Sixteen soft tubes thrash about on a cleaning robot when air blows through them. Each needs a connector to its outlet, and all sixteen must get the same share of air.

- Tube: polyurethane, 4 mm outside, 2 mm inside.
- A crimped ferrule 4.8 mm across holds the tube. Its lip, 0.4 mm thick, closes to 2.4 mm inside and needs something to lock behind.
- Outlet: an M5 thread 7.8 mm deep, at the bottom of a 10 mm wide recess whose floor is the 118 degree cone left by a drill.
- The lines feeding all sixteen have 25 mm² of passage in total.
- Air up to 12 bar; constant whipping.
- The tube is crimped on first, so the spanner must pass over it.
- 960 a year.

Equal shares need the main restriction to be here. At the tubes' own 2 mm bore, sixteen outlets would total 50 mm², and the 25 mm² supply would choke first. A 1.1 mm bore makes the total 15 mm², so each connector meters its own tube. A 2 mm drilling from the thread's end keeps the fine bore short enough to drill.

The collar's underside is turned to the same 118 degree cone as the recess floor and seals there without a washer. Its 6 mm hexagon takes a slim box spanner, which passes over the 4.8 mm ferrule and fits the 10 mm recess.

The tail swells from 2.1 to 2.8 mm to grip the 2 mm tube. Behind it a 2.4 mm neck takes the ferrule's lip, so the tube can't work off.

At 960 a year, free-cutting C360 brass hexagon bar suits the lathe, and the hexagon comes ready made.

The part in build123d (millimetres):

```python
"""Barb."""

from build123d import *

DRILL_POINT = 0.3  # length of a 118 degree point, in diameters
BARB_HEX, BARB_HEX_H, BARB_THREAD_L, BARB_L, BARB_BORE, BARB_INLET = 6, 2.8, 6.5, 9, 1.1, 2  # the bore meters the air, so that all whips get the same
BARB_OUTSIDE = [(4, -BARB_THREAD_L), (5, 0.5 - BARB_THREAD_L), (5, 0), (7, 2 * DRILL_POINT), (7, BARB_HEX_H - 0.3), (BARB_HEX, BARB_HEX_H), (2.8, BARB_HEX_H), (2.8, 6), (2.1, BARB_L)]
BARB_RELIEF, BARB_NECK = (4, -1.2, 0), (2.4, BARB_HEX_H, 5.6)


def half_section(outside, inside=()):
    """The section of a turned piece, from lists of (diameter, z) that both rise in z."""
    inside = inside or [(0, outside[0][1]), (0, outside[-1][1])]
    with BuildSketch(Plane.XZ) as section:
        Polygon(*[(d / 2, z) for d, z in [*outside, *reversed(inside)]], align=None)
    return section.sketch


def groove(d, z0, z1, out=70):
    return half_section([(out, z0), (out, z1)], [(d, z0), (d, z1)])


def drilled(d, depth):
    """A blind hole down from z = 0, with the drill's point."""
    with BuildPart() as hole:
        revolve(half_section([(0, -depth - DRILL_POINT * d), (d, -depth), (d, 0)], [(0, 0)]), Axis.Z)
    return hole.part


def hexagon(flats, plane=Plane.XY):
    with BuildSketch(plane) as outline:
        RegularPolygon(flats / 2, 6, major_radius=False, rotation=30)
    return outline.sketch


with BuildPart() as barb:
    revolve(half_section(BARB_OUTSIDE, [(BARB_BORE, -BARB_THREAD_L), (BARB_BORE, BARB_L)]), Axis.Z)
    revolve(groove(*BARB_RELIEF), Axis.Z, mode=Mode.SUBTRACT)
    revolve(groove(*BARB_NECK), Axis.Z, mode=Mode.SUBTRACT)
    extrude(hexagon(BARB_HEX), BARB_L, both=True, mode=Mode.INTERSECT)
    with Locations(Location((0, 0, -BARB_THREAD_L), (180, 0, 0))):
        add(drilled(BARB_INLET, BARB_THREAD_L + 1), mode=Mode.SUBTRACT)

result = barb.part
```
